The middle cover of a reception robot's base hides the drive wheels and leads the shape up to the legs. Measured from the robot's centre line and the floor, it meets a toe cover 270 mm ahead, a heel cover 145 mm behind, and legs about 231 x 190 mm in section at 248 mm height. Wheels 180 mm in diameter and 36 wide stand 230 mm out and 55 ahead, and rise by 8 mm. Blocks behind the seams offer M4 threads 50 mm high, at 47.5 and 121 degrees round from the front on both sides, and one on the crown 261 mm ahead. Range sensors look out 54 degrees to each side at 51 mm height, each with a drop sensor above it; two more drop sensors look down and out at 117.5 degrees. It must be white, stay 18 mm off the floor and take visitors' shoes. The maker needs 30 a year.

A large open shell with soft curves, at 30 a year, suits vacuum forming: one cheap tool and ABS sheet, painted white. Forming stretches the sheet to about 1.8 times its area, so it starts 6 mm thick to leave a wall of about 3 mm. The neighbouring covers continue the same surface, so all three come from one forming and are sawn apart. Their curves then meet at the seams.

The deck swells over each wheel to about 195 mm, to clear a tyre that rises to 188. The skirt ends 22 mm above the floor. The top is cut level just under the legs.

Formed ABS varies in size, so the five screw holes are 7 mm for M4. Each screw can float by 1.5 mm, and a wide washer covers the hole. Two 28 mm windows let each range sensor and the drop sensor above it look out together. Two 10 mm holes serve the side drop sensors. All holes are drilled in a jig after forming.

The part in build123d (millimetres):

```python
"""Base cover."""

import math
from bisect import bisect
from functools import cache
from itertools import accumulate
from build123d import *

AXLE_Y = -55
WALL = 3
TRUNK = [(225, 116, 98, 92, 3.2), (330, 115, 100, 92, 3.2), (405, 118, 102, 94, 3.1), (480, 127, 106, 97, 3.0), (552, 141, 111, 101, 2.9),
         (622, 157, 115, 104, 2.8), (690, 165, 116, 105, 2.8), (745, 163, 114, 105, 2.8), (800, 164, 113, 105, 2.9), (887, 172, 112, 105, 3.0),
         (948, 183, 113, 106, 3.1), (1008, 198, 117, 107, 3.1), (1058, 211, 120, 108, 3.1), (1106, 215, 120, 107, 3.1), (1150, 210, 115, 101, 3.1),
         (1178, 190, 100, 86, 3.0), (1194, 160, 78, 66, 2.8), (1204, 112, 48, 42, 2.5), (1209, 22, 10, 10, 2.2)]
DRAFT = 3
RUN_OUT = 14  # the skin runs this far below the skirt's trim line
ANKLE_Z = 248
SEAM_GAP = 0.18
SKIRT_Z, DECK_Z = 22, 100
BASE_PLAN = [(0, 434), (15, 441), (30, 436), (45, 388), (60, 333), (75, 302), (90, 284), (105, 262), (120, 262), (135, 272), (150, 271), (165, 260), (180, 255)]  # degrees from the front, radius
BASE_RISE = [(0, 0, 0), (0.025, 0.4, 0), (0.065, 0.72, 0), (0.15, 0.93, 0), (0.32, 1, 0), (0.6, 1, 0.04), (0.8, 1, 0.2), (0.93, 1, 0.55), (1, 1, 1)]  # way from skirt to ankle, share of the deck's height, flare
LOBE = (238, AXLE_Y, 92, 125, 95)  # wheel arch: x, y, half width, half length, height
INSTEP = (0, -150, 140, 210, 114)
HEEL = (0, 170, 85, 90, 28)
TOES = (150, -340, 105, 95, 30)  # over the front castors
HEEL_SEAM_Y = 145
TOE_SEAM_Y = -270
CHASSIS_Z = 35
CHASSIS_T = 4
FLOOR = CHASSIS_Z + CHASSIS_T
DRIVE_OUT = 209
POD_TURNS = (13, -13, 54, -54, -173)
POD_IN = 23
POD_WINDOW = 28
POD_WINDOW_Z = 20
DROP_SENSOR = (8, 31)
SIDE_DROP_TURN, SIDE_DROP_IN, SIDE_DROP_TILT, SIDE_DROP_Z, DROP_WINDOW = 117.5, 12, 45, 19, 10
COVER_TURNS = ((47.5, 44), (121, 126.5))  # at the toe seam and at the heel seam: the base cover's screw, then the loose cover's
COVER_SCREW_Z, COVER_HOLE, CROWN_SCREWS = 50, 7, (TOE_SEAM_Y + 9, TOE_SEAM_Y - 10)  # M4 screws float by 1.5 mm under large washers


def fair(rows, knots=None):
    """A natural cubic spline through rows, as a function of the knots (the first column, if none are given)."""
    knots = knots or [r[0] for r in rows]
    h = [b - a for a, b in zip(knots, knots[1:])]
    columns = []
    for v in zip(*rows):
        up, m = [0], [0]
        for k in range(1, len(h)):
            pivot = 2 * (h[k - 1] + h[k]) - h[k - 1] * up[-1]
            m.append((6 * ((v[k + 1] - v[k]) / h[k] - (v[k] - v[k - 1]) / h[k - 1]) - h[k - 1] * m[-1]) / pivot)
            up.append(h[k] / pivot)
        m.append(0)
        for k in range(len(h) - 1, 0, -1):
            m[k] -= up[k] * m[k + 1]
        columns.append((v, m))

    def at(s):
        k = min(max(bisect(knots, s) - 1, 0), len(h) - 1)
        b = (s - knots[k]) / h[k]
        a = 1 - b
        return [a * v[k] + b * v[k + 1] + ((a ** 3 - a) * m[k] + (b ** 3 - b) * m[k + 1]) * h[k] ** 2 / 6 for v, m in columns]
    return at


def spaced(rows, step, sizes=3):
    """Rows at even steps along the fair curve through the given ones."""
    knots = [0, *accumulate(math.dist(a[:sizes], b[:sizes]) for a, b in zip(rows, rows[1:]))]
    curve, count = fair(rows, knots), round(knots[-1] / step)
    return [curve(knots[-1] * k / count) for k in range(count + 1)]


def fade(distance, width):
    """1 up to a distance of 0, easing to 0 over the width."""
    t = min(max(distance / width, 0), 1)
    return 1 - t * t * (3 - 2 * t)


def mound(u, v, power=1.0):
    return math.exp(-(u * u + v * v) ** power)


def inset(rings, depth, closed):
    """The rings, moved into the body square to its surface. They rise, and run anticlockwise."""
    moved, count = [], len(rings[0])
    for j, ring in enumerate(rings):
        below, above = rings[max(j - 1, 0)], rings[min(j + 1, len(rings) - 1)]
        beside = [((i - 1) % count, (i + 1) % count) if closed else (max(i - 1, 0), min(i + 1, count - 1)) for i in range(count)]
        moved.append([p - (ring[b] - ring[a]).cross(above[i] - below[i]).normalized() * depth for i, (p, (a, b)) in enumerate(zip(ring, beside))])
    return moved


def lofted(rings, depth=0.0, closed=True, ends=None):
    """A solid through rings of points, or that far under them. ends: the heights at which its first and last ring lie level."""
    rings = inset(rings, depth, closed) if depth else list(rings)
    for k, z in zip((0, -1), ends or ()):
        rings[k] = [Vector(p.X, p.Y, z) for p in rings[k]]
    wires = []
    for ring in rings:
        curve = Edge.make_spline(ring, periodic=closed, parameters=list(range(len(ring) + closed)))
        wires.append(Wire([curve] if closed else [curve, Edge.make_line(ring[-1], ring[0])]))
    return Solid.make_loft(wires)


def legs_relief(x, z, y):
    """The groove between the legs and the two folds of the groin."""
    across, fold = math.hypot(x, 4) - 4, 636 + 0.2 * math.hypot(x, 8) + x * x / 520
    open_by = fade(430 - z, 150)
    y -= 14 * open_by * fade(z - 625, 35) * max(1 - across / (16 + 26 * fade(600 - z, 330)), 0) ** 1.6
    y -= 7 * mound(0, (z - fold) / (13 if z > fold else 24)) * fade(abs(x) - 105, 60) * (1 - 0.7 * mound(x / 18, 0))
    return y


def calves_relief(x, z, y):
    return y - 9 * mound(x / 18, 0) * fade(abs(z - 470) - 70, 110)


def trunk_quarter(row, side, relief, count):
    """Points from the middle of the front (side -1) or the back (1) to the side seam."""
    z, half, front, back, n = row
    deep, lean = front if side < 0 else back, math.tan(math.radians(DRAFT))
    face = 150 * half / (half ** 8 + 178 ** 8) ** (1 / 8) / (half - lean * deep)
    start = math.asin(face ** (n / 2))
    shares = [face * k / count for k in range(count)]
    pairs = [(u, (1 - u ** n) ** (1 / n)) for u in shares]
    top = math.cos(start) ** (2 / n)
    pairs += [((1 - v ** n) ** (1 / n), v) for v in (top * (1 - (k / 10) ** 1.3) for k in range(11))]
    spots = [((half - lean * deep * v) * u, deep * v, v) for u, v in pairs]
    return [(x, side * (y + (relief(x, z, y) - y) * fade(0.5 - v, 0.5) * fade(z - 1176, 18))) for x, y, v in spots]


def trunk_ring(z, count=16):
    row = fair(spaced(TRUNK, 10))(z)
    half = trunk_quarter(row, -1, legs_relief, count) + trunk_quarter(row, 1, calves_relief, count)[-2::-1]
    return [Vector(x, y, z) for x, y in [(-x, y) for x, y in half[:0:-1]] + half[:-1]]


def deck_height(x, y):
    swells = [high * mound((abs(x) - cx) / wide, (y - cy) / long, 1.6) for cx, cy, wide, long, high in (LOBE, INSTEP, HEEL, TOES)]
    return DECK_Z + sum(s ** 3 for s in swells) ** (1 / 3)


def skirt_radius(degrees):
    return fair([(-a, r) for a, r in BASE_PLAN[3:0:-1]] + BASE_PLAN + [(360 - a, r) for a, r in BASE_PLAN[-2:-5:-1]])(abs(degrees))[1]


@cache
def ankle_radius():
    ring = trunk_ring(ANKLE_Z)
    return fair([(math.degrees(math.atan2(p.X, -p.Y)), math.hypot(p.X, p.Y)) for p in ring[1:]] + [(180, ring[0].Y)])


def base_line(turn):
    """From the skirt over wheel arch or instep up to the ankle, run out at both ends."""
    outer, inner, way = skirt_radius(turn), ankle_radius()(abs(turn))[1], Vector(math.sin(math.radians(turn)), -math.cos(math.radians(turn)))
    line = []
    for share, rise, flare in spaced([(3 * a, b, c) for a, b, c in BASE_RISE], 0.11):
        p = way * (outer + (inner - outer) * share / 3)
        z = SKIRT_Z + rise * (deck_height(p.X, p.Y) - SKIRT_Z)
        line.append(p + Vector(0, 0, z + flare * (ANKLE_Z - z)))
    lean = (line[-1] - line[-2]) / (line[-1].Z - line[-2].Z)
    return [line[0] + way - Vector(0, 0, RUN_OUT), *line, line[-1] + lean * 4, line[-1] + lean * 8]


@cache
def base_skin(depth=0.0):
    lines = [base_line(turn) for turn in range(-180, 180, 4)]
    return lofted([list(ring) for ring in zip(*lines)], depth, ends=(SKIRT_Z - RUN_OUT - depth / 3, ANKLE_Z + 8 - depth / 2))


def on_base(turn, z=None, y=None):
    """On the base's skin, at a height of the skirt or at a y of the instep, with Z pointing out of it."""
    def point(turn, further):
        line = [tuple(p) for p in base_line(turn)[1:9 if z else -8]]
        return Vector(fair(line, [p[2 if z else 1] for p in line])((z or y) + further))
    along = point(turn + 0.5, 0) - point(turn - 0.5, 0)
    return Plane(point(turn, 0), along, along.cross(point(turn, 2) - point(turn, -2))).location


BELOW = (Align.CENTER, Align.CENTER, Align.MAX)
CUT, KEEP = Mode.SUBTRACT, Mode.INTERSECT


def block(x0, x1, y0, y1, z0, z1, mode=Mode.ADD):
    with Locations(((x0 + x1) / 2, (y0 + y1) / 2, (z0 + z1) / 2)):
        Box(abs(x1 - x0), abs(y1 - y0), abs(z1 - z0), mode=mode)


def drive_side(place):
    """0 for a place at the skirt on the left drive plate, 1 on the right one, None on the chassis."""
    x, y, _ = place.position
    return int(x < 0) if abs(x) > DRIVE_OUT and y < AXLE_Y else None


def standing(place):
    return Pos(0, 0, FLOOR if drive_side(place) is None else CHASSIS_Z) * place


def at_skirt(turn, inward):
    """On the chassis or a drive plate, so far inside the skirt, with X pointing outward."""
    return standing(Rot(0, 0, turn - 90) * Pos(round(skirt_radius(turn)) - inward, 0))


def looking_down(place, tilt):
    """A drop sensor whose nose lies there, with Z from its nose to its flange."""
    return place * Rot(0, tilt - 90, 0) * Pos(0, 0, DROP_SENSOR[1])


def seat_holes(seats, d, top, bottom):
    """A hole along the Z of each seat."""
    with Locations(*[seat * Pos(0, 0, top) for seat in seats]):
        Cylinder(d / 2, top - bottom, align=BELOW, mode=CUT)


PODS = [at_skirt(turn, POD_IN) for turn in POD_TURNS]
POD_WINDOWS = [pod * Pos(0, 0, POD_WINDOW_Z) * Rot(0, 90, 0) for pod in PODS]
SIDE_DROPS = [looking_down(at_skirt(side * SIDE_DROP_TURN, SIDE_DROP_IN) * Pos(0, 0, SIDE_DROP_Z), SIDE_DROP_TILT) for side in (1, -1)]
FIXED_SEATS, LOOSE_SEATS = ([on_base(side * turns[k], COVER_SCREW_Z) for turns in COVER_TURNS for side in (1, -1)] for k in (0, 1))
CROWN_SEATS = [on_base(0, y=y) for y in CROWN_SCREWS]
BASE_SEATS = FIXED_SEATS + CROWN_SEATS[:1]


def base_shell(front, rear):
    with BuildPart() as shell:
        add(base_skin())
        block(-400, 400, front, rear, SKIRT_Z, ANKLE_Z - SEAM_GAP / 2, KEEP)
        add(base_skin(WALL), mode=CUT)
    return shell.part


with BuildPart() as cover:
    add(base_shell(TOE_SEAM_Y, HEEL_SEAM_Y))
    seat_holes(BASE_SEATS, COVER_HOLE, 2, -WALL - 2)
    seat_holes(POD_WINDOWS[2:4], POD_WINDOW, 40, -5)
    seat_holes(SIDE_DROPS, DROP_WINDOW, -25, -55)

result = cover.part
```
